- Presses a flat plug pin up against a fixed contact, and so holds a small socket on its plug.
- Datums: the socket's mouth, and the pin's underside.
- Channel below the pin: 2.2 mm wide, 2.0 mm deep, from the mouth to 13.5 mm. There a pit 1 mm long goes down to 2.9 mm.
- The spring is fitted through the mouth and must stay put when the pin moves in or out.
- The pin is 0.8 mm thick with a bevelled tip. Without it, the contact is 0.8 mm above the datum.
- Force wanted: about 5 N.
- Some work plugged in at 450 °C in vacuum.
- 4,000 a year.

Few springs survive 450 °C, so the strip is nickel alloy 718, cut and bent soft and then age-hardened.

A hairpin gets the most flexing length into a channel 2 mm deep. With 0.4 mm strip and an inside radius of one thickness, the fold is 1.6 mm high. Under the pin, a 3° ramp over the 7.6 mm arm uses the last 0.4 mm and meets the pin 8.8 mm from the mouth. The fold faces the mouth, so the pin slides up the ramp; a tail bent down 30° keeps the end from catching.

The foot lies along the floor and ends in a hook that drops into the pit and holds the spring both ways. The strip is 2 mm wide, 0.1 mm a side less than the channel.

At 5 N, bending at the fold is 5 × 8.2 / 0.0533 = 770 MPa, and about 1,000 MPa on its inner face. That is near yield, so the force after baking has to be tested.

Bent to the shape that it has under the pin, the spring would only touch the pin and press with no force. At 5 N and 200 GPa the arm and the foot each give 0.35 mm and the fold 0.28 mm, 0.98 mm in all. So the fold is bent 7° wider open, to a free ramp of 10°, before the strip is hardened. The free spring then stands 0.93 mm above the pin's underside, which gives 5 × 0.93 / 0.98 = 4.7 N. With the pin out, the contact stops it at 0.8 mm.

The part in build123d (millimetres):

```python
"""Leaf spring, drawn free; the pin presses its top down by 0.93 mm."""

from math import radians, sin
from build123d import *

NOSE_L = 13.5
CHANNEL_DEPTH = 2
LEAF_T, LEAF_FOLD_X, LEAF_RAMP = 0.4, 1.2, 3  # ramp in degrees, under the pin
LEAF_FREE = 7  # degrees that the free fold stands wider open: 0.93 of preload, 4.7 N
LEAF_ARM = (CHANNEL_DEPTH - 4 * LEAF_T) / sin(radians(LEAF_RAMP))
LEAF_W = 2
LEAF_LEGS = (0.4, NOSE_L - LEAF_FOLD_X, LEAF_ARM, 1.2)  # hook, foot, arm, tail
LEAF_BENDS = (90, LEAF_RAMP + LEAF_FREE - 180, -30)
start = (NOSE_L + 1.5 * LEAF_T, -CHANNEL_DEPTH - LEAF_T - LEAF_LEGS[0])
heading = 90

with BuildPart() as strip:
    with BuildSketch(Plane.XZ):
        with BuildLine():
            leg = PolarLine(start, LEAF_LEGS[0], heading)
            for angle, length in zip(LEAF_BENDS, LEAF_LEGS[1:]):
                bend = JernArc(leg @ 1, leg % 1, 1.5 * LEAF_T, angle)
                leg = PolarLine(bend @ 1, length, direction=bend % 1)
        trace(line_width=LEAF_T)
    extrude(amount=LEAF_W / 2, both=True)

result = strip.part
```
